A floodlight's glass lies in a rubber channel in its body, and this front frame clamps it there. The body's rim is 272 x 206 mm with 8 mm corners; round the glass recess it has a flat land at least 12 mm wide, which can be tapped M4 anywhere. The rubber covers the outer 5 mm of a 240 x 176 mm pane and pushes back with about 2.5 N per mm of its length. Light leaves through a mouth of 157 x 147 mm, centred 30 mm from the rim's middle, away from the cable end. The driver beside it should stay hidden. The lamp is hosed down. 600 a year.

The frame is flat, so it is laser-cut from 3 mm 5052-H32, tumbled to break its edges and powder-coated. No tool is needed.

Its outline follows the rim. The window is 158 x 150 mm, shifted 30 mm with the light, so it clears the mouth and leaves solid sheet over the driver. At the sides it covers 13 mm of the pane, more than the rubber's 5 mm.

Even squeeze decides the screws. Fourteen M4 stand 6 mm from the edge, in the middle of the 12 mm land, at most about 62 mm apart. Over a 60 mm span the 28 mm wide side strip bows about 0.02 mm under 2.5 N/mm.

At the cable end the screws are 50 mm apart and at the other end 60 mm. The off-centre window can therefore not be fitted the wrong way round.

The model, in OpenSCAD:

```openscad
// Bezel.

$fn = 96;

M4_CLEAR = 4.5;
RIM_L = 272;
RIM_W = 206;
RIM_R = 8;
BEZEL_T = 3;
BEZEL_WINDOW = [158, 150];
BEZEL_WINDOW_R = 10;
BEZEL_EDGE = 6;
BEZEL_PITCH = 60;  // the screws stand close enough to keep the gasket squeezed between them
BEZEL_TAIL_PITCH = 50;  // closer at the cable's end, so that the bezel fits one way only
BEZEL_SIDES = [for (k = [0:3], side = [-1, 1]) [(k - 1.5) * BEZEL_PITCH, side * (RIM_W / 2 - BEZEL_EDGE)]];
BEZEL_ENDS = [for (k = [0:2], end = [[-1, BEZEL_TAIL_PITCH], [1, BEZEL_PITCH]]) [end[0] * (RIM_L / 2 - BEZEL_EDGE), (k - 1) * end[1]]];
BEZEL_HOLES = concat(BEZEL_SIDES, BEZEL_ENDS);
LED_X = 30;

module rounded_rectangle(size, r) {
    offset(r = r)
        square([size[0] - 2 * r, size[1] - 2 * r], center = true);
}

module bezel() {
    linear_extrude(height = BEZEL_T)
        difference() {
            rounded_rectangle([RIM_L, RIM_W], RIM_R);
            translate([LED_X, 0])
                rounded_rectangle(BEZEL_WINDOW, BEZEL_WINDOW_R);
            for (p = BEZEL_HOLES)
                translate(p)
                    circle(d = M4_CLEAR);
        }
}

bezel();
```
